The motor of a 1.5 g servo drives its lead screw through one pair of gears. This is the small one, on the motor's shaft.

Distances forward from the front face of the motor's can, in mm:
- Motor nose up to 0.55; shaft 0.6 in diameter, up to 4.4, with knurl ridges to 0.66 from 1.2 to 2.7.
- Mating gear: acetal, 34 teeth, module 0.2, 20°, profile shifted inward by 0.4 module; face from 1.475 to 2.275, axis 4.3 away.

The pinion is fitted to the motor first. Both then slide forward, the pinion through a 2.48 hole, and it has to enter the mesh endways without anyone lining up the teeth.

It sees 0.31 mN·m at stall and about 29,500 rpm running free, with a trace of grease. 50,000 a year.

The centre distance and module leave nine teeth. So few would be undercut at standard depth, so I shift the profile outward by 0.4 module, to match the gear. PA6 is tough in small teeth and doesn't run on its own kind against acetal.

The tip diameter is 2.32 mm, and a plain ring behind the teeth is 2.36 mm, so the whole pinion passes the 2.48 mm hole. The front ends of the teeth are chamfered by 0.25 mm, but that alone doesn't find the gear's gaps as the motor slides in: the end faces still reach out to 0.93 mm radius, the gear's tips come in to 0.78 mm from the pinion's axis, and tooth can butt on tooth over 0.15 mm. A deeper chamfer wouldn't turn the pinion either, so the assembly jig does: it holds the gear and slowly turns the shaft's free end, which stands 1.3 mm out of the pinion, by at least one tooth (40°) under a light push, until the teeth drop in. It grips the shaft with a slit steel sleeve 1.2 mm across, which passes the gear's tips with 0.18 mm to spare and gives way forward as the shaft comes through.

It is 2.35 mm long, far wider than the gear's 0.8 mm face, because the bore has to cover the whole 1.5 mm knurl. The bore is 0.59 mm, a press fit, with a chamfer at the rear to start it. Between the knurl and the tooth roots 0.4 mm of plastic remains. It is moulded in a two-plate mould, with the gate on the plain ring.

The part in build123d (millimetres):

```python
"""Pinion. z = 0 is the rear face, 0.75 in front of the motor can's front face; z runs forward. The teeth's tips are chamfered in front."""

import math
from build123d import *

MODULE = 0.2
PINION_TEETH = 9
LEAD_IN = 0.1
PRESSURE_ANGLE, SHIFT, BACKLASH = 20, 0.4, 0.04
PINION_W = 2.35
PINION_BORE = 0.59
PINION_ADDENDUM = 0.9
SHROUD_D, SHROUD_L = 2.36, 0.3  # the plain ring behind the pinion's teeth
TOOTH_LEAD_IN = 0.25  # the ends can still butt on the gear's teeth, so the assembly jig turns the shaft as the motor goes in
ABOVE = (Align.CENTER, Align.CENTER, Align.MIN)


def toothed(teeth, shift, addendum=1.0):
    """The outline of an involute spur gear, with round roots and a tooth on +x."""
    alpha = math.radians(PRESSURE_ANGLE)
    pitch_r = MODULE * teeth / 2
    base_r, tip_r, root_r = pitch_r * math.cos(alpha), pitch_r + MODULE * (addendum + shift), pitch_r - MODULE * (1.25 - shift)
    thickness = MODULE * (math.pi / 2 + 2 * shift * math.tan(alpha)) - BACKLASH / 2

    def flank(r, side, turn):
        roll = math.acos(min(base_r / r, 1))
        angle = turn + side * (thickness / (2 * pitch_r) + math.tan(alpha) - alpha - math.tan(roll) + roll)
        return r * math.cos(angle), r * math.sin(angle)

    step = 2 * math.pi / teeth
    radii = [base_r + (tip_r - base_r) * f for f in (0, 0.15, 0.4, 0.7, 1)]
    with BuildSketch() as outline:
        with BuildLine():
            for turn in (k * step for k in range(teeth)):
                for side in (-1, 1):
                    Spline(*[flank(r, side, turn) for r in radii])
                RadiusArc(flank(tip_r, -1, turn), flank(tip_r, 1, turn), -tip_r)
                root = (root_r * math.cos(turn + step / 2), root_r * math.sin(turn + step / 2))
                ThreePointArc(flank(base_r, 1, turn), root, flank(base_r, -1, turn + step))
        make_face()
    return outline.sketch


with BuildPart() as pinion:
    Cylinder(SHROUD_D / 2, PINION_W, align=ABOVE)
    chamfer(pinion.edges().group_by(Axis.Z)[-1], TOOTH_LEAD_IN)
    extrude(toothed(PINION_TEETH, SHIFT, PINION_ADDENDUM), amount=PINION_W, mode=Mode.INTERSECT)
    Cylinder(SHROUD_D / 2, SHROUD_L, align=ABOVE)
    with Locations(Rotation(180, 0, 0)):
        CounterSinkHole(PINION_BORE / 2, PINION_BORE / 2 + LEAD_IN, counter_sink_angle=90)

result = pinion.part
```
